On a waterjet boat, a hydraulic cylinder swings the reversing bucket through a link of two equal straps, one on each side of the eyes it joins; design the strap. The eyes are 12 mm thick and their pins 190 mm apart. Each pin is a shoulder screw of 12 mm diameter with a 25 mm shoulder that spans both straps and the 13 mm between them, which an 18 mm round spacer keeps at mid-length. The cylinder pushes with 9.6 kN and pulls with 7.2 kN, shared by both straps, in salt spray and jet wash. The yearly need is twenty.

The pin's shoulder leaves 25 − 13 = 12 mm for two straps, so each is 6 mm thick. Pushing is the harder case, at 4.8 kN a strap. With a width of 28 mm, a strap hinged at both ends buckles at π² × 193,000 × 504 / 190² = 26.6 kN, more than five times the load.

In the pull, 3.6 kN crosses 16 x 6 mm beside the hole, or 38 MPa. The pin presses on the eye with 4,800 / (12 × 6) = 67 MPa. Both are mild for stainless 316, which I choose for the salt.

The shape is a plain slot outline with round ends, laser cut from sheet. The spacer is welded between the straps first. Only then are the 12 mm eyes reamed through both at once, so that the pins enter straight and share the load.

The part in build123d (millimetres):

```python
"""Reverse link."""

from build123d import *

REVERSE_LINK = 190
LINK_T = 6
LINK_W = 28
BELOW = (Align.CENTER, Align.CENTER, Align.MAX)


def holes(frame, places, d, depth=60, start=5):
    """Holes down the z axes of places, in the piece that stands at frame."""
    with Locations(*(frame.inverse() * p * Pos(0, 0, start) for p in places)):
        Cylinder(d / 2, depth + start, align=BELOW, mode=Mode.SUBTRACT)


HERE = Location()
length = REVERSE_LINK

with BuildPart() as bar:
    with BuildSketch():
        with Locations((length / 2, 0)):
            SlotCenterToCenter(length, LINK_W)
    extrude(amount=LINK_T)
    holes(HERE, [Pos(x, 0, LINK_T) for x in (0, length)], 12)

result = bar.part
```
